Please design the pin that links a sliding plastic sleeve to the two jaws of a fish gripper. It goes in from the front, once everything else is in place, and stays for life.

From front to back it passes through the sleeve (4.1 mm holes, between flat outer seats 7.5 mm wide and 22.8 mm apart), the tube's walls (4.2 mm slots, centred 9 mm either side of the middle), and in the middle two jaws with 4.2 mm slots and a strip with a 4.1 mm hole.

It slides 13 mm in the tube's slots at every use. The strip loads it with up to 22.5 N along the tube. When a fish prises the jaws, each pushes on it sideways with up to 150 N, in opposite directions, 1.85 mm either side of the middle. The sleeve must not be squeezed, and fishing line shouldn't catch on the ends. Wet use, 30,000 a year.

It goes in from one side and never comes out, so it is a rivet, cold headed from 304 stainless, which is ductile enough to set and doesn't rust in fresh water.

The shank is 4 mm, which suits all the holes. The jaws' opposite pushes make a couple of 150 x 3.7 = 555 N·mm. The tube's walls, 18 mm apart, answer with 31 N each, and the pin bends at about 35 MPa.

Setting a plain rivet would squeeze the plastic sleeve. So the shank ends in a shoulder, 22.9 mm from the head, and the tail beyond it is only 3 mm thick. A bought M3 washer sits on the shoulder and the tail is rolled over it, to 4.6 mm. The sleeve, 22.8 mm between its seats, keeps 0.1 mm of play. A 2 mm bore in the tail lets it roll out with little force.

The head is 7 mm across, 1.8 mm high and domed, so that line slides off.

The part in FreeCAD (millimetres):

```python
"""Cam pin. A shoulder rivet, as set. Its tail clamps a washer on the shoulder, so that the sleeve is not squeezed.
Origin under the head, which is the front end; the shank runs toward -Z, to the back."""

import math

import FreeCAD as App
import Part
from FreeCAD import Vector

RIVET_HEAD_D = 7
RIVET_HEAD_H = 1.8
RIVET_GRIP, RIVET_PLAY, TAIL_D, TAIL_BORE, CLINCH_D, CLINCH_H = 22.8, 0.1, 3, 2, 4.6, 0.5
RIVET_WASHER = (7, 3.2, 0.5)  # ISO 7089 M3
PIN_D = 4
tail_d = CLINCH_D
tail_l = CLINCH_H

rim, shank, washer = (RIVET_HEAD_D / 2, RIVET_HEAD_H / 2), RIVET_GRIP + RIVET_PLAY, RIVET_WASHER[2]
dome_h = RIVET_HEAD_H - rim[1]
dome_r = (rim[0] ** 2 + dome_h**2) / (2 * dome_h)
half_angle = math.asin(rim[0] / dome_r) / 2
dome_mid = (dome_r * math.sin(half_angle), RIVET_HEAD_H - dome_r * (1 - math.cos(half_angle)))

top = Vector(0, 0, RIVET_HEAD_H)
dome_end = Vector(rim[0], 0, rim[1])
dome = Part.Arc(top, Vector(dome_mid[0], 0, dome_mid[1]), dome_end).toShape()
outline = Part.makePolygon([
    dome_end,
    Vector(RIVET_HEAD_D / 2, 0, 0),
    Vector(PIN_D / 2, 0, 0),
    Vector(PIN_D / 2, 0, -shank),
    Vector(TAIL_D / 2, 0, -shank),
    Vector(TAIL_D / 2, 0, -shank - washer),
    Vector(tail_d / 2, 0, -shank - washer),
    Vector(tail_d / 2, 0, -shank - washer - tail_l),
    Vector(TAIL_BORE / 2, 0, -shank - washer - tail_l),
    Vector(TAIL_BORE / 2, 0, -shank),
    Vector(0, 0, -shank),
    top,
])
profile = Part.Face(Part.Wire([dome] + outline.Edges))
pin = profile.revolve(Vector(0, 0, 0), Vector(0, 0, 1), 360)

result = pin
Part.show(result)
```
